Each shoulder of a service robot has a block that joins motor, bearing housing and frame. Datum: the shoulder axis at the block's inner face; z points outward, y up.

- Housing at z = 22: spigot 81.95 × 2.5, four M3 on a 92 circle at 30, 150, 210 and 330°, a 3 mm dowel at 65°.
- Gear wheel turning inside: 67 mm across from z = 0.5 to 10, then 78 to z = 19.
- Its stop pin, 3 mm, reaches radius 37 at z = 4.4 and swings from 0 to 150°. Stop it squarely 3° past each end; peak torque 9 N m.
- Motor on the inner face at (-20.1, -43.1): 22 mm pilot, four M3 on a 28 circle. Its 21 mm pinion goes in with it.
- M5 × 0.5 switch from the side at 0°, z = 5.
- Beam 73 below: M5 at x = ±44, z = 14. Neck plate 48 above: M4 at x = ±36, z = 11.
- Keep x = 11 to 35 open from below up to y = -42, for a plug.

Holes enter from four sides and must agree about one axis, so the block is milled from 6061-T6, 104 × 121 × 22 mm.

An 82 mm pocket centres the housing's spigot and clears the teeth by 2 mm. It leaves a 6 mm floor, bored to 69, with 1 mm round the wheel's hub. The motor bolts to the same floor. Its 22.1 mm pilot hole lets the 21 mm pinion through, so motor and pinion go in as a unit, and a 38 mm pocket gives the screw heads room.

The stop pin runs in a 6 mm wide relief in the floor. A plain round end would meet the pin at a slant and wedge it inward, so each end is a straight pocket whose flat wall takes the pin's flank. At 9 N m and a radius of 35 mm that is 257 N.

The M5 threads for the beam are 12 mm deep, and a notch from below leaves the way to the plug open.

The model, in FreeCAD:

```python
"""Shoulder block."""

import math
import FreeCAD as App
import Part
from FreeCAD import Vector

SIDES = (-1, 1)  # left, right
CLEAR = {3: 3.4, 4: 4.5, 5: 5.5, 6: 6.6, 8: 9}  # clearance hole of a screw
PITCH = {3: 0.5, 4: 0.7, 5: 0.8, 6: 1, 8: 1.25}
BREAK = 0.3
SHOULDER_Z = 1125
BEAM_Z = 1046
BEAM_T = 6
BEAM_TOP = BEAM_Z + BEAM_T
MODULE = 1
SHOULDER_TEETH, SHOULDER_PINION_TEETH, SWING = 76, 19, (-30, 120)
BLOCK_T = 22
BLOCK_W = 104
BLOCK_TOP = 48
BLOCK_FLOOR = 6
BLOCK_CORNER = 4
BLOCK_BOTTOM = SHOULDER_Z - BEAM_TOP
BLOCK_POCKET, BLOCK_BORE, MOTOR_POCKET, MOTOR_ANGLE = 82, 69, 38, 245
BLOCK_FEET, BLOCK_FEET_Z, BLOCK_EARS = 88, 14, 72  # screws from the beam, and from the neck plate
PLUG_NOTCH = (11, 35, -42, 7)  # from x, to x, up to y, corner: the way to the other motor's socket
RELIEF_W, RELIEF_ARC, OVERRUN = 6, (0, SWING[1] - SWING[0]), 3  # the stop pin runs in it; so many degrees past each end its flank meets a flat wall
SHOULDER_CENTRES = MODULE * (SHOULDER_TEETH + SHOULDER_PINION_TEETH) / 2
MOTOR_BOSS = 22
MOTOR_PCD = 28
HOUSING_PCD = 92
HOUSING_ANGLES = (30, 150, 210, 330)
DOWEL_D = 3
DOWEL_DEPTH = 6
DOWEL_DRILL = 6.6
DOWEL_ANGLE = 65
HUB_Z = 60.5
HUB_END = 164
HUB_IN = [(54, 0, 91), (46, 91, HUB_END - HUB_Z)]
STOP_PIN_D = 3
STOP_PIN_L = 10
STOP_PIN_TIP = HUB_IN[0][0] / 2 + STOP_PIN_L
SENSOR_R = 37.5
SENSOR_Z = 5
SENSOR_PITCH = 0.5

X, Y, Z = Vector(1, 0, 0), Vector(0, 1, 0), Vector(0, 0, 1)


def sin(degrees):
    return math.sin(math.radians(degrees))


def cos(degrees):
    return math.cos(math.radians(degrees))


def polar(r, degrees):
    return r * cos(degrees), r * sin(degrees)


def rod(d, z0, z1, at=(0, 0)):
    """A cylinder from z0 to z1."""
    return Part.makeCylinder(d / 2, abs(z1 - z0), Vector(*at, min(z0, z1)))


def drill_tip(d, z):
    """The cone at the end of a drilled hole, down from z."""
    return Part.makeCone(0, d / 2, 0.3 * d, Vector(0, 0, z - 0.3 * d))


def tapped_hole(size, depth, pitch=None):
    """A blind tapped hole, down from the origin; the drill goes three pitches deeper."""
    pitch = pitch or PITCH[size]
    end = -depth - 3 * pitch
    return rod(size, 1, -depth).multiFuse([rod(size - pitch, 0, end), drill_tip(size - pitch, end)])


def dowel_hole():
    """A reamed blind hole, down from the origin."""
    return rod(DOWEL_D, 1, -DOWEL_DEPTH).multiFuse(
        [rod(DOWEL_D - 0.2, 0, -DOWEL_DRILL), drill_tip(DOWEL_D - 0.2, -DOWEL_DRILL)]
    )


def lead_in(d, z):
    """A chamfer in the mouth of a bore."""
    return Part.makeCone(d / 2, d / 2 + BREAK, BREAK, Vector(0, 0, z - BREAK))


def placed(shape, at, axis=Z, angle=0):
    return shape.transformed(App.Placement(Vector(*at), App.Rotation(axis, angle)).toMatrix())


def circle_of(d, count, start, at=(0, 0)):
    return [(at[0] + x, at[1] + y) for x, y in (polar(d / 2, start + 360 * k / count) for k in range(count))]


def rounded_plate(x0, x1, y0, y1, corner):
    """A plate as thick as the block, with round upright edges."""
    plate = Part.makeBox(x1 - x0, y1 - y0, BLOCK_T, Vector(x0, y0, 0))
    return plate.makeFillet(corner, [e for e in plate.Edges if e.BoundBox.ZLength > BLOCK_T / 2])


def stop_slot():
    """The room for the stop pin along x, from inside the bore to past the pin's tip."""
    r = RELIEF_W / 2
    x0, x1 = STOP_PIN_TIP - STOP_PIN_L, STOP_PIN_TIP
    a, b, c, d = Vector(x0, -r, 0), Vector(x1, -r, 0), Vector(x1, r, 0), Vector(x0, r, 0)
    wire = Part.Wire([
        Part.LineSegment(a, b).toShape(),
        Part.Arc(b, Vector(x1 + r, 0, 0), c).toShape(),
        Part.LineSegment(c, d).toShape(),
        Part.LineSegment(d, a).toShape(),
    ])
    return Part.Face(wire).extrude(Vector(0, 0, BLOCK_T))


MOTOR_XY = polar(SHOULDER_CENTRES, MOTOR_ANGLE)
HOUSING_SCREWS, MOTOR_SCREWS = [polar(HOUSING_PCD / 2, a) for a in HOUSING_ANGLES], circle_of(MOTOR_PCD, 4, MOTOR_ANGLE + 45, MOTOR_XY)
DOWEL_XY = polar(HOUSING_PCD / 2, DOWEL_ANGLE)
BLOCK_THREADS = {3: 8, 4: 9, 5: 12}
SENSOR_THREAD = BLOCK_W / 2 - SENSOR_R + 1
STOP_WALLS = [
    App.Placement(Vector(), App.Rotation(Z, end + s * OVERRUN))
    * App.Placement(Vector(0, s * (STOP_PIN_D - RELIEF_W) / 2, 0), App.Rotation())
    for s, end in zip(SIDES, RELIEF_ARC)
]

left, right, top, corner = PLUG_NOTCH
block = rounded_plate(-BLOCK_W / 2, BLOCK_W / 2, -BLOCK_BOTTOM, BLOCK_TOP, BLOCK_CORNER)
block = block.cut(rounded_plate(left, right, -2 * BLOCK_BOTTOM - top, top, corner))
mouth = [
    e for e in block.Edges
    if e.BoundBox.ZLength > BLOCK_T / 2
    and abs(e.CenterOfMass.y + BLOCK_BOTTOM) < 0.01
    and left - 1 < e.CenterOfMass.x < right + 1
]
block = block.makeFillet(1, mouth)

openings = [
    rod(BLOCK_BORE, 0, BLOCK_T),
    Part.makeCylinder((BLOCK_BORE + RELIEF_W) / 2, BLOCK_T, Vector(), Z, RELIEF_ARC[1] - RELIEF_ARC[0]),
]
# the round corners lie beyond the pin's tip, so that they can't wedge it in
openings += [stop_slot().transformed(wall.toMatrix()) for wall in STOP_WALLS]
openings.append(rod(MOTOR_BOSS + 0.1, 0, BLOCK_T, MOTOR_XY))
openings += [rod(CLEAR[3], 0, BLOCK_T, xy) for xy in MOTOR_SCREWS]
for opening in openings:
    block = block.cut(opening)

block = block.cut(rod(BLOCK_POCKET, BLOCK_FLOOR, BLOCK_T))
block = block.cut(lead_in(BLOCK_POCKET, BLOCK_T))
block = block.cut(rod(MOTOR_POCKET, BLOCK_FLOOR, BLOCK_T, MOTOR_XY))

holes = [placed(tapped_hole(3, BLOCK_THREADS[3]), (x, y, BLOCK_T)) for x, y in HOUSING_SCREWS]
holes.append(placed(dowel_hole(), (*DOWEL_XY, BLOCK_T)))
for s in SIDES:
    holes.append(placed(tapped_hole(4, BLOCK_THREADS[4]), (s * BLOCK_EARS / 2, BLOCK_TOP, BLOCK_T / 2), X, -90))
    holes.append(placed(tapped_hole(5, BLOCK_THREADS[5]), (s * BLOCK_FEET / 2, -BLOCK_BOTTOM, BLOCK_FEET_Z), X, 90))
holes.append(placed(tapped_hole(5, SENSOR_THREAD, SENSOR_PITCH), (BLOCK_W / 2, 0, SENSOR_Z), Y, 90))
for hole in holes:
    block = block.cut(hole)

result = block.removeSplitter()
Part.show(result)
```
